This piece closes a disposable 50 mL sample tube of clear polypropylene and must hold 95 kPa, from −80 to 80 °C, and shed nothing into the sample.

Measure down from the tube's rim, which is also the stop. The neck is 30.4 mm outside. Its bore is 28.0 mm at the rim, ±0.08, narrowing by 0.5° a side, with an R0.5 lead-in. Two right-hand ridges stand on the neck, 180° apart: 6.4 mm lead, 280° long, 2 mm wide at the root, 30° flanks, 32.0 mm over the crests. Their centrelines run from 8.0 mm up to 3.0 mm below the rim.

Keep within 35.5 mm across and 2.5 mm above the rim, and leave the scale line at 12.8 mm in view. Gloved fingers turn it, sometimes with 1.2 N m. Output is 20 million a year.

Pressure pushes up with 0.095 × 616 = 59 N and domes the top, so the seal must not depend on the rim staying pressed. A lip plugs the bore instead. It is 28.3 mm across just under the lead-in, 0.3 mm over the bore, with 3° of taper and a narrower end that finds the mouth.

Doming would swing the lip inward. The top is 1.5 mm over the rim, but inside the lip it thickens from 2 to 3 mm.

Injection moulded HDPE suits the lip, stays tough in the cold and strips warm from the core. The ridges have 30.9 mm crests in a 32.5 mm bore, so they stretch about 5% on the way off. Their crests are rounded and their ends fade.

The cap is 35 mm across and 12 mm high, and ends above the scale line. Thirty-six flutes, 0.25 mm deep, give grip and run out through the top so that the mould can draw.

CAD program (build123d, mm):

```python
"""Cap, top up, with its open edge at z = 0; when closed, the tube's rim is at z = 10.5.

LENGTH is the tube's, from tip to rim; SEAT_Z and NECK_RIDGE_Z are heights above that tip.
"""

from math import radians, tan
from build123d import *

LENGTH = 113.5
RIM_R = 0.25
NECK_D = 30.4
BORE_D = 28
MOUTH_R = 0.5  # lead-in at the mouths of tube and cap
STARTS, PITCH = 2, 3.2
RIDGE_ARC, FADE_ARC, RIDGE_PHASE = 280, 20, -45
RIDGE_W, RIDGE_H, FLANK_ANGLE, CREST_R = 2.0, 0.8, 30, 0.25
RIDGE_DROP = 3  # from the rim to the upper end of the neck's ridge
CAP_D, CAP_H, CAP_BORE = 35, 12, 32.5
CAP_TOP, ROOT_R = 1.5, 0.6  # over the tube's rim
LENS_EDGE, LENS_MIDDLE = 2, 3  # inside the lip the top is thicker, so that pressure doesn't swing the lip off the bore
SKIRT_DRAFT, INNER_DRAFT = 1.5, 1
TOP_R, EDGE_R = 0.7, 0.25
FLUTES, FLUTE_W, FLUTE_DEPTH = 36, 2.1, 0.25  # each flute narrows toward the band
FLUTE_DRAFT, FLUTE_SIDE = 1.3, 25  # degrees
BAND_H = 1.2  # plain, at the open edge
DIMPLE_D, DIMPLE_DEPTH, PIP_D = 2.6, 0.25, 1
LIP_H, LIP_BORE, LIP_TIP, LIP_DRAFT = 3, 26.4, 0.5, 1
LIP_SQUEEZE = 0.3  # on the diameter, just under the lead-in of the tube's mouth
PLUG_H, PLUG_TAPER = 1.6, 3  # the lip's sealing face, widest at its root; the rest leads it in
FLANK = tan(radians(FLANK_ANGLE))
CEILING_Z = CAP_H - CAP_TOP
SEAT_Z = LENGTH - CEILING_Z  # the closed cap's open edge, with its ceiling on the rim
LEAD = STARTS * PITCH
NECK_RIDGE_Z = LENGTH - RIDGE_DROP - LEAD * RIDGE_ARC / 360
CAP_RIDGE_Z = NECK_RIDGE_Z - SEAT_Z - RIDGE_W + FLANK * (CAP_BORE - NECK_D) / 2  # flank bears on flank when closed


def corners(sketch, *points):
    return [sketch.vertices().sort_by_distance(point)[0] for point in points]


def cap_section(inset):
    """Half of the cap's outer form, on a rib (inset 0) or in a flute."""
    edge = (CAP_D / 2 - inset - CAP_H * tan(radians(SKIRT_DRAFT)), CAP_H)
    with BuildSketch() as half:
        Polygon((0, 0), (CAP_D / 2 - inset, 0), edge, (0, CAP_H), align=None)
        fillet(corners(half, edge), TOP_R)
    return half.sketch


def thread(root_d, z, way):
    """Rounded ridges that climb from z on a wall of root_d and stand outward (way 1) or inward (way -1)."""
    foot = 0.15  # buried in the wall
    base, crest = RIDGE_W / 2 + foot * FLANK, RIDGE_W / 2 - RIDGE_H * FLANK
    land = [(way * RIDGE_H, -crest), (way * RIDGE_H, crest)]
    with BuildSketch() as section:
        Polygon((-way * foot, -base), *land, (-way * foot, base), align=None)
        fillet(corners(section, *land), CREST_R)
    with BuildPart() as ridge:
        for angle in range(0, RIDGE_ARC + 1, 5):
            # Toward each end the ridge dwindles until it lies within the wall
            fade = max(0, 1 - min(angle, RIDGE_ARC - angle) / FADE_ARC) ** 2
            with BuildSketch(Plane(Rot(0, 0, angle) * Location(Plane.XZ))):
                with Locations((root_d / 2 - way * 2 * foot * fade, z + LEAD * angle / 360)):
                    add(scale(section.sketch, 1 - 0.7 * fade, about=(0, 0, 0), mode=Mode.PRIVATE))
        loft()
    return [Rot(0, 0, RIDGE_PHASE + 360 * k / STARTS) * ridge.part for k in range(STARTS)]


seal_r, taper = (BORE_D + LIP_SQUEEZE) / 2, tan(radians(PLUG_TAPER))
tip_r, lip_z = LIP_BORE / 2 + LIP_H * tan(radians(LIP_DRAFT)), CEILING_Z - LIP_H
skirt_root = (CAP_BORE / 2 - CEILING_Z * tan(radians(INNER_DRAFT)), CEILING_Z)
plug_root, plug_end = (seal_r + MOUTH_R * taper, CEILING_Z), (seal_r - (PLUG_H - MOUTH_R) * taper, CEILING_Z - PLUG_H)
lip_root, middle = (LIP_BORE / 2, CAP_H - LENS_EDGE), (0, CAP_H - LENS_MIDDLE)
with BuildPart() as flute:
    with BuildSketch(Plane.YZ.offset(CAP_D / 2)):
        with Locations((0, BAND_H)):
            Trapezoid(FLUTE_W, CAP_H, 90 + FLUTE_DRAFT, align=(Align.CENTER, Align.MIN))
    extrude(amount=-2 * TOP_R, taper=FLUTE_SIDE)
    with BuildSketch(Plane.XZ):
        add(cap_section(FLUTE_DEPTH))
    revolve(axis=Axis.Z, mode=Mode.SUBTRACT)
# Room for the neck, round the plug lip and under the lens
with BuildSketch() as room:
    with BuildLine():
        TangentArc(middle, lip_root, tangent=(1, 0))
        Polyline(lip_root, (tip_r, lip_z), (tip_r + LIP_TIP, lip_z), plug_end, plug_root, skirt_root,
                 (CAP_BORE / 2, 0), (0, 0), middle)
    make_face()
    fillet(corners(room, skirt_root, lip_root), ROOT_R)
    fillet(corners(room, plug_root), RIM_R)
with BuildPart() as cap:
    with BuildSketch(Plane.XZ) as half:
        add(cap_section(0))
        add(room.sketch, mode=Mode.SUBTRACT)
        fillet(corners(half, (CAP_BORE / 2, 0)), MOUTH_R)
        fillet(corners(half, (CAP_D / 2, 0)), EDGE_R)
        # Round-bottomed dimple round the gate's pip
        with Locations(((DIMPLE_D + PIP_D) / 4, CAP_H)):
            Ellipse((DIMPLE_D - PIP_D) / 4, DIMPLE_DEPTH, mode=Mode.SUBTRACT)
    revolve(axis=Axis.Z)
    add(thread(CAP_BORE, CAP_RIDGE_Z, -1))
    with PolarLocations(0, FLUTES):
        add(flute.part, mode=Mode.SUBTRACT)

result = cap.part
```
